Design the lock nut for a machine's levelling foot. An M30 x 3.5 stem screws up into a cast-iron base, and your nut jams against the base's underside so that the setting can't creep while two gantries shuttle above.

Datum: the base's underside, z = 0, with the stem as axis. The underside is flat for 50 mm all round the axis. The stem's thread runs down to z = -52, and a collar follows below. The base must still come down 10 mm on the thread when the floor is uneven. One foot carries up to 12 kN. The fitter has a long open spanner and reaches in from the side, close to a damp floor. We use 240 a year.

Height is the first question. There are 52 mm of thread under the base and 10 mm must stay free, so the nut may be 42 mm high at most. At 36 mm it leaves 16 mm for lowering and has about ten turns of thread.

It is sawn from hexagon bar, then faced, bored and threaded on the lathe, so the flats need no milling. The nut is 60 mm across flats, a common size of both hexagon bar and open spanners; at 58 mm neither is easily had, and the flats would have to be milled. The corners reach 34.6 mm from the axis, well within the flat underside. The end faces are turned to 56 mm diameter, which leaves a bearing ring 13 mm wide round the thread, wholly on the flat underside. Even the full 12 kN on that ring is only 12,000/1,756 = 7 MPa.

Both ends are chamfered alike, so the nut can go on either way up, and no sharp corner digs into the iron. C45 takes the spanner's pull, and zinc plating keeps off rust near the floor.

The part in OpenSCAD (millimetres):

```openscad
// Foot nut.

$fn = 96;

FOOT_THREAD = 30;
FOOT_NUT_AF = 60;  // a common size of hexagon bar and of open spanners
FOOT_NUT_H = 36;
eps = 0.01;

module hexagon(across_flats) {
    circle(r = across_flats / 2 / cos(30), $fn = 6);
}

module turned(profile) {
    rotate_extrude() polygon(profile);
}

difference() {
    intersection() {
        linear_extrude(FOOT_NUT_H) hexagon(FOOT_NUT_AF);
        turned([[0, 0], [28, 0], [35, 4], [35, FOOT_NUT_H - 4], [28, FOOT_NUT_H], [0, FOOT_NUT_H]]);
    }
    translate([0, 0, -eps]) cylinder(d = FOOT_THREAD, h = FOOT_NUT_H + 2 * eps);
}
```
